Two shoulders are needed on each 8 mm stainless caster stem of a robotic mower, 16,000 a year for the two casters, and one part should serve as both. The first carries the machine's nose on the 15.1 mm flange of a plastic swivel bush, turning against it with up to 98 N; the second stands beside a wheel bearing of 8 × 22 × 7 mm and may touch only its inner ring, about 12 mm across, while a nut set finger-tight on the far side holds the bearings against it. The stem is plain round rod with bends between the two places, so each shoulder has to be slid on from its own end and fixed at its height, in wet grass.

Since the stem is bent, shoulders can't be turned on it, and a loose ring with a set screw does the job. It is turned from 303 stainless bar, which cuts freely and doesn't rust on the stem.

The ring is 16 mm across and 8 mm long, with an 8.1 mm bore that slides over the rod. Its flat end covers the whole flange of the swivel bush. The other end has a nose 12 mm across and 1 mm high, which meets the bearing's inner ring and keeps the rest clear of seal and outer ring. Turning the part round changes its job.

One M4 set screw enters from the side. The wall of 3.95 mm gives it more than five threads and hides a 4 mm screw flush. Tightened to 1 Nm it presses with about 1 / (0.2 × 0.004) = 1,250 N. At a friction of 0.15 on both sides of the rod that holds 375 N, against the 98 N load.

The part in OpenSCAD (millimetres):

```openscad
// Collar. Set on the stem by a screw; its nose bears on a bearing's inner ring only.

$fn = 96;
eps = 0.01;

STEM_D = 8;
COLLAR_L = 8;

COLLAR_D = 16;
COLLAR_NOSE = 1;
SPACER_D = 12;
SCREW_D = 4;

top = COLLAR_L - COLLAR_NOSE;

difference() {
    union() {
        cylinder(d = COLLAR_D, h = top);
        cylinder(d = SPACER_D, h = COLLAR_L);
    }

    // stem bore
    translate([0, 0, -eps])
        cylinder(r = STEM_D / 2 + 0.05, h = COLLAR_L + 2 * eps);

    // set screw, through one side only
    translate([0, 0, top / 2])
        rotate([0, 90, 0])
            cylinder(d = SCREW_D, h = COLLAR_D);
}
```
